- Top member of a robot's suction hand. It joins the round adapter under the wrist to two upright side plates.
- Datum: the wrist's axis; x runs toward the hand's working end.
- Adapter above: 150 mm in diameter, six M8 threads on a 128 mm circle, the first 30 degrees from x, two 8 mm dowels on the same circle, 15 and 195 degrees from x, counterclockwise seen from above.
- Side plates: inner faces 244 mm apart, each with M8 screws at x = 131, 151 and 189 and 8 mm dowels at x = 115 and 206, all 12.7 mm below the adapter.
- A 19 mm hose passes straight down at x = 194, 75 mm off the centre line.
- Height available: 30 mm.
- Load: about 65 kg, centred 0.3 m from the axis, doubled in braking.
- Leads must be tied along its flanks.
- 50 a year.

Every gram here hangs on the wrist, so the plate is 6061-T6, 25.4 mm thick, with material taken out where it does little. That thickness also leaves room for M8 threads and 8 mm dowels in its edges.

The outline widens from the adapter to 244 mm at the side plates. Two horns, 28 mm wide, carry on to x = 218 for the last screws and dowels, and the hose passes between them with 9.5 mm to spare.

An 80 mm window and two pockets 19 mm deep lighten it. At x = 84 the ribs around the pockets are 67 mm wide in all. They alone see 65 x 9.81 x 2 x 0.216 m = 275 N m, or 38 MPa.

It is sawn from flat bar and milled. One adapter dowel has a round hole and the other a slot, so both fit. The side plates' dowels have round holes only, which are reamed together with those in the side plates. M6 threads along two edges take cable-tie mounts. They are 8 mm deep, in holes drilled 11 mm, so the foremost hole of each row ends 1.7 mm from an adapter screw's hole. Threads 10 mm deep, drilled 13 mm, would leave only 0.4 mm.

CAD program (CadQuery, mm):

```python
"""Carrier plate."""

import math
import cadquery as cq

PITCH = {6: 1, 8: 1.25}
TAP_DRILL = {6: 5, 8: 6.8}
CLEAR = {8: 9}
DRILL_POINT = math.tan(math.radians(20))  # of a 140 degree drill, per mm of radius


def stepped(plane, spots, d, depth, core_d, drilled):
    """Holes of diameter d that go in at spots of a plane, against its normal, with the pointed core drill's hole below."""
    r, core = d / 2, core_d / 2
    profile = [(0, 0), (r, 0), (r, -depth), (core, -depth), (core, -drilled), (0, -drilled - core * DRILL_POINT)]
    hole = cq.Workplane("XZ").polyline(profile).close().revolve(360, (0, 0), (0, 1)).val()
    return cq.Workplane(plane).pushPoints(spots).eachpoint(lambda at: hole.moved(at), True)


def tapped(plane, spots, size, depth):
    return stepped(plane, spots, size, depth, TAP_DRILL[size], depth + 3 * PITCH[size])


def reamed(plane, spots, d, depth):
    return stepped(plane, spots, d, depth, d - 0.2, depth + 1)


GRIP_W = 244
CARRIER_T = 25.4
DOWEL_D = 8
DOWEL_SET = 11
ADAPTER_CIRCLE = 128

CARRIER_HALF = [(-90, -62, 20), (20, -84, 30), (102, -GRIP_W / 2, 4), (218, -GRIP_W / 2, 4), (218, -94, 4), (168, -94, 10)]  # two horns reach past the 19 mm hose
CARRIER_PLAN = [*CARRIER_HALF, *((x, -y, r) for x, y, r in CARRIER_HALF[::-1])]
CARRIER_X, CARRIER_DOWEL_X = (131, 151, 189), (115, 206)
CARRIER_POCKET_DEPTH, CARRIER_WINDOW = 19, 80
DOWEL_ANGLE = 15
DOWEL_X = ADAPTER_CIRCLE / 2 * math.cos(math.radians(DOWEL_ANGLE))
DOWEL_Y = ADAPTER_CIRCLE / 2 * math.sin(math.radians(DOWEL_ANGLE))
SLOT_PLAY, SLOT_W = 2, DOWEL_D + 0.02

plate = cq.Workplane("XY").polyline([(x, y) for x, y, r in CARRIER_PLAN]).close().extrude(CARRIER_T)
for x, y, r in CARRIER_PLAN:
    plate = plate.edges(cq.selectors.NearestToPointSelector((x, y, CARRIER_T / 2))).fillet(r)

# window, adapter's screws, and the second dowel's slot: close across the line to the first dowel, and free along it
plate = (
    plate.faces(">Z").workplane(origin=(0, 0, CARRIER_T))
    .hole(CARRIER_WINDOW)
    .polarArray(ADAPTER_CIRCLE / 2, 30, 360, 6)
    .hole(CLEAR[8])
    .pushPoints([(-DOWEL_X, -DOWEL_Y)])
    .slot2D(SLOT_PLAY + SLOT_W, SLOT_W, DOWEL_ANGLE)
    .cutBlind(-10)
)

top = cq.Plane(origin=(0, 0, CARRIER_T), xDir=(1, 0, 0), normal=(0, 0, 1))
plate = plate.cut(reamed(top, [(DOWEL_X, DOWEL_Y)], DOWEL_D, 10))

for side in (-1, 1):
    pocket = (
        cq.Workplane(top)
        .center(120, side * 48)
        .rect(72, 80)
        .extrude(-CARRIER_POCKET_DEPTH)
        .edges("|Z")
        .fillet(10)
    )
    plate = plate.cut(pocket)

    side_face = cq.Plane(origin=(0, side * GRIP_W / 2, CARRIER_T / 2), xDir=(1, 0, 0), normal=(0, side, 0))
    plate = plate.cut(tapped(side_face, [(x, 0) for x in CARRIER_X], 8, 18))
    dowels = cq.Workplane(side_face).pushPoints([(x, 0) for x in CARRIER_DOWEL_X]).circle(DOWEL_D / 2).extrude(-(DOWEL_SET + 2))
    plate = plate.cut(dowels)

    # a row of threads for cable ties' mounts, 8 deep to end clear of the adapter's screws
    slanted = cq.Plane(origin=(-35, side * 73, CARRIER_T / 2), xDir=(110, side * 22, 0), normal=(-22, side * 110, 0))
    plate = plate.cut(tapped(slanted, [(-26, 0), (0, 0), (26, 0)], 6, 8))

result = plate
```
